A fixed wall is needed between the two rotors of a magnetic coupling, keeping fresh water at 8.6 MPa out of a thruster while twelve magnet poles sweep past at 1,300 r/min. Behind its front mouth, the inner rotor, 95.4 mm across, runs from 42 to 172.5 mm and the outer rotor, 104 mm in the bore, from 39.5 to 183 mm; a bearing sleeve with a 108.1 mm bore is bonded over the first 27 mm; the bulkhead's sealed spigot enters the front (seal bore 102 mm, thread M100 × 1.5) and a closing spindle's enters the rear, 206 mm behind (92 mm, M88 × 1.5), both with the seal bore from 2.6 to 17 mm deep and the thread to 31 mm. It passes on 2,370 N of thrust and is tightened to 200 N m; 100 a year.

The rotors leave 4.3 mm a side for wall and running gaps. I give the wall 3 mm, with a 96.4 mm bore and 102.4 mm outside, which leaves 0.5 mm inside and 0.8 mm outside. Thick-wall hoop stress at the bore is 151 MPa.

Titanium grade 2 yields at 275 MPa. Stainless 316 resists eddy currents a little better, but for the same margin it needs 4 mm, which cancels the gain and leaves hardly any gap. Aluminium would lose over ten times as much.

The wall stands alone at 3 mm only between the rotors; over the front seal it is just as thin, but has the bulkhead's spigot close inside it and the sleeve bonded outside. Its front root grows to 108 mm to carry the sleeve and the larger thread, and the smaller rear thread leaves 7 mm of metal. Two shallow holes for a hook spanner go there, where they can't weaken the thin part. The tube is bored while still thick and then turned down outside, so that it doesn't chatter.

CAD program (build123d, mm):

```python
"""Can. Stations are 0 at the front mouth and negative behind it; the solid has its rear face at z = 0 and its front mouth at z = 206."""

import math
from build123d import *

PITCH = 1.5
CORD = 3
SOCKET_LEAD, SOCKET_SEAL, SOCKET_THREAD, SOCKET_L = 2.6, 17, 31, 34  # from the socket's mouth
CAN_JOINT = (102, 100)
SPINDLE_JOINT = (92, 88)
CAN_BORE, CAN_D, CAN_ROOT_D, X_CAN, X_CAN_HOOK = 96.4, 102.4, 108, -206, -182
SPANNER_D = 5
CAN_HOOK_DEPTH = 3.5


class Turned:
    """The half section of a round piece.

    corners: (diameter, station) or (diameter, station, break), from the rear face along the outside and back through
    the bore; a positive break is a chamfer, a negative one a radius. grooves: (root diameter, from, to).
    threads: (male, diameter, pitch, from, to). All are kept with z measured from the rear face, x0.
    """

    def __init__(self, corners, grooves=(), bore_grooves=(), threads=()):
        self.x0 = min(c[1] for c in corners)
        self.length = round(max(c[1] for c in corners) - self.x0, 4)
        span = lambda a, b: sorted((self.z(a), self.z(b)))
        self.grooves = [(d, *span(a, b)) for d, a, b in grooves]
        self.bore_grooves = [(d, *span(a, b)) for d, a, b in bore_grooves]
        self.threads = [(male, d, pitch, *span(a, b)) for male, d, pitch, a, b in threads]
        spots = [Vector(c[0] / 2, self.z(c[1])) for c in corners]
        self.outline = []  # (radius, z, radius of the arc that leads here)
        for k, (here, corner) in enumerate(zip(spots, corners)):
            size = corner[2] if len(corner) > 2 else 0
            back, on = (spots[k - 1] - here).normalized(), (spots[(k + 1) % len(spots)] - here).normalized()
            leg = size if size >= 0 else -size / math.tan(math.acos(back.dot(on)) / 2)
            arc = math.copysign(size, on.cross(back).Z) if size < 0 else 0
            for spot, radius in [(here + back * leg, 0), (here + on * leg, arc)][: 2 if size else 1]:
                self.outline.append((round(spot.X, 4), round(spot.Y, 4), radius))

    def z(self, station):
        return round(station - self.x0, 4)

    def section(self):
        with BuildSketch(Plane.XZ) as half:
            with BuildLine():
                for a, b in zip(self.outline, self.outline[1:] + self.outline[:1]):
                    if b[2]:
                        RadiusArc(a[:2], b[:2], -b[2])
                    else:
                        Line(a[:2], b[:2])
            make_face()
            for grooves, side in ((self.grooves, Align.MIN), (self.bore_grooves, Align.MAX)):
                for d, z0, z1 in grooves:
                    with Locations((d / 2, z0)):
                        Rectangle(CORD, z1 - z0, align=(side, Align.MIN), mode=Mode.SUBTRACT)
        return half.sketch

    def listed_threads(self):
        return [thread(male, d, pitch, (0, 0, z0), (0, 0, z1)) for male, d, pitch, z0, z1 in self.threads]


def thread(male, d, pitch, start, end):
    return {"male": male, "d": d, "pitch": pitch, "from": list(start), "to": list(end)}


def socket(joint, mouth, way, depth=SOCKET_L):
    """Corners from the mouth inward, relief and thread of a bore that takes a sealed, threaded spigot."""
    seal, d = joint
    x = lambda from_mouth: mouth + way * from_mouth
    corners = [(seal + 1.4, mouth), (seal, x(SOCKET_LEAD)), (seal, x(SOCKET_SEAL)), (d, x(SOCKET_SEAL)), (d, x(depth))]
    return corners, [(d + 0.5, x(SOCKET_THREAD), x(SOCKET_L))], [(False, d, PITCH, x(SOCKET_SEAL), x(SOCKET_THREAD))]


def drilled(d, depth, top, down=True):
    """A blind hole with the drill's point, entering at z = top."""
    way = -1 if down else 1
    with BuildPart() as hole:
        with BuildSketch(Plane.XZ):
            corners = [(0, top), (d / 2, top), (d / 2, top + way * depth), (0, top + way * (depth + 0.18 * d))]
            Polygon(*corners[::way], align=None)
        revolve(axis=Axis.Z)
    return hole.part


root_bore, root_relief, root_thread = socket(CAN_JOINT, 0, -1)
end_bore, _, end_thread = socket(SPINDLE_JOINT, X_CAN, 1, SOCKET_THREAD)
CAN = Turned(
    [end_bore[0], (CAN_D, X_CAN, 0.3), (CAN_D, -SOCKET_L - 3), (CAN_ROOT_D, -SOCKET_L - 1), (CAN_ROOT_D, 0, 0.3), *root_bore,
     (CAN_BORE, -SOCKET_L, 0.3), (CAN_BORE, X_CAN + SOCKET_THREAD), *end_bore[:0:-1]],
    bore_grooves=root_relief, threads=root_thread + end_thread)

with BuildPart() as can:
    revolve(CAN.section(), axis=Axis.Z)
    with Locations((0, 0, CAN.z(X_CAN_HOOK))), PolarLocations(CAN_D / 2, 2):  # for a hook spanner, where the wall is thick
        add(drilled(SPANNER_D, CAN_HOOK_DEPTH, 0), rotation=(0, 90, 0), mode=Mode.SUBTRACT)

result = can.part
```
